Plastic track links on a small indoor robot are hinged together by this part, 42,000 times a year. From the outer face of the hinge, the datum, it passes through 39.5 mm of interleaved knuckles. Five belong to one link and have holes of 1.3 mm, ±0.035 in the outermost, which is 3.2 mm wide; four belong to the next link, have holes of 1.4 mm and must turn freely. The part can only go in from the outer side, where the link's edge stands 2.5 mm further out and should shield it. It must not work its way out as the track runs, and it carries a pull of up to 13 N.

Strength is no issue: even one shear plane of a 1.2 mm pin sees only 13 / 1.13 = 12 MPa. Staying in place decides the shape.

The pin is cut from C10C wire, coned at the tip to find the holes, and headed. The head is 2.2 mm across and 0.5 mm high, so it stops the pin at the outer face and stays behind the link's edge.

A rolled knurl, 1.4 ± 0.025 mm over its crests, ends 2.5 mm below the head, inside the outermost knuckle. Against that hole it has 0.04 to 0.16 mm of interference at the limits, so it always bites. A plain neck 0.5 mm long separates it from the head. The plastic closes in behind the knurl's shoulder, which then works as a barb.

The 1.2 mm shank leaves 0.2 mm of play in the turning knuckles. Zinc plating, passivated black, keeps rust off.

The part in build123d (millimetres):

```python
"""Track pin."""

from build123d import *

PIN_SEAT = 1.3
LINK_INNER = -19
LINK_OUTER = 20.5
PIN_D, PIN_L, PIN_HEAD_D, PIN_HEAD_H = 1.2, LINK_OUTER - LINK_INNER, 2.2, 0.5
KNURL_D, KNURL_END = PIN_SEAT + 0.1, 2.5  # over the crests, which alone bite into the outer knuckle
NECK_L = 0.5  # between head and knurl; the knuckle closes in behind the knurl's shoulder, which is a barb


def pin_profile():
    """(radius, z) as headed, from the tip to the head, which bears on the link at z = 0."""
    return [(0, -PIN_L), (PIN_D / 2 - 0.2, -PIN_L), (PIN_D / 2, 0.3 - PIN_L), (PIN_D / 2, -KNURL_END - 0.4), (KNURL_D / 2, -KNURL_END), (KNURL_D / 2, 0),
            (PIN_HEAD_D / 2, 0), (PIN_HEAD_D / 2, PIN_HEAD_H - 0.2), (PIN_HEAD_D / 2 - 0.2, PIN_HEAD_H), (0, PIN_HEAD_H)]


with BuildPart() as pin:
    with BuildSketch(Plane.XZ):
        Polygon(*pin_profile(), align=None)
        with Locations((PIN_D / 2, 0)):
            Rectangle(KNURL_D, NECK_L, align=(Align.MIN, Align.MAX), mode=Mode.SUBTRACT)
    revolve(axis=Axis.Z)

result = pin.part
```
